A battery and electronics rack slides into a horizontal watertight tube with a 344 mm bore. The tube's end cap carries one end of the rack. Next to that cap, a cross-member must tie the rack's upper deck to its battery tray. Heights are from the tube's axis.

- Deck: underside 6 mm below the axis, M6 screws 135 mm either side of centre.
- Tray: 226 mm wide, underside 107 mm below the axis, M6 screws 50 mm either side. It must drop in from above.
- A leak probe is held by one M4 screw on the centre line, 155 mm below the axis.
- Load: half a 6.25 kg battery and a share of the tray, about 40 N.
- It must not touch the tube, since the cap already locates this end.
- Bilge water must pass underneath to the probe.
- Two a year.

The cap locates this end of the rack, so a second contact with the tube would fight it. I give the outline a 170 mm radius, which leaves 2 mm all round.

The piece is a U cut from 20 mm acetal plate. Acetal does not corrode in a damp bilge, holds a thread for screws that are seldom undone, and will not score the tube if it brushes the bore on the way in. A notch 232 mm wide lets the tray down with 3 mm on each side. The legs are about 16 mm wide at their root, ample for 40 N, and widen to 54 mm under the deck.

The four M6 holes run 16 mm into the edges, in the middle of the plate's thickness. A notch 40 mm wide at the bottom lets water through to the probe, which screws to the face above it.

The model, in CadQuery:

```python
"""Rack hanger. Next to the fore cap, which carries this end of the rack, it hangs clear of the tube."""

import cadquery as cq

CONTAINER_D, CONTAINER_WALL = 360, 8
CONTAINER_BORE = CONTAINER_D - 2 * CONTAINER_WALL
DECK_T = 6
CRADLE_T = 20
CRADLE_NOTCH = 232
CRADLE_SCREW_Y = 135
HANGER_PLAY, LIMBER = 2, (40, 8)
TRAY_T = 6
TRAY_Z = -101
TRAY_SCREW_Y = 50
LEAK_PROBE_Z = -155


def holes(d, spots, z0, z1):
    """Holes along Z between two heights."""
    return cq.Workplane("XY", origin=(0, 0, min(z0, z1))).pushPoints(spots).circle(d / 2).extrude(abs(z1 - z0))


def bore(d, depth, y, *xs):
    """Holes that go down from the height given."""
    return cq.Workplane("XZ", origin=(0, y, 0)).pushPoints([(x, 0) for x in xs]).circle(d / 2).extrude(depth)


play = HANGER_PLAY
sunk = 0

# bilge water runs through to the probes
limber = (
    cq.Workplane("XY")
    .box(LIMBER[0], 2 * LIMBER[1], 2 * CRADLE_T)
    .edges("|Z")
    .fillet(3)
    .translate((0, -CONTAINER_BORE / 2, 0))
)
headroom = (
    cq.Workplane("XY")
    .box(CONTAINER_D, CONTAINER_D, 2 * CRADLE_T, centered=(True, False, True))
    .translate((0, -DECK_T, 0))
)
notch = (
    cq.Workplane("XY")
    .box(CRADLE_NOTCH, 2 * (TRAY_T - TRAY_Z), 2 * CRADLE_T)
    .edges("|Z")
    .fillet(2)
)

result = (
    cq.Workplane("XY")
    .center(0, -sunk)
    .circle(CONTAINER_BORE / 2 - play)
    .extrude(CRADLE_T / 2, both=True)
    .cut(limber)
    .cut(headroom)
    .cut(notch)
    .cut(holes(4, [(0, LEAK_PROBE_Z)], -CRADLE_T, CRADLE_T))
    .cut(bore(6, 16, -DECK_T, -CRADLE_SCREW_Y, CRADLE_SCREW_Y))
    .cut(bore(6, 16, TRAY_Z - TRAY_T, -TRAY_SCREW_Y, TRAY_SCREW_Y))
)
```
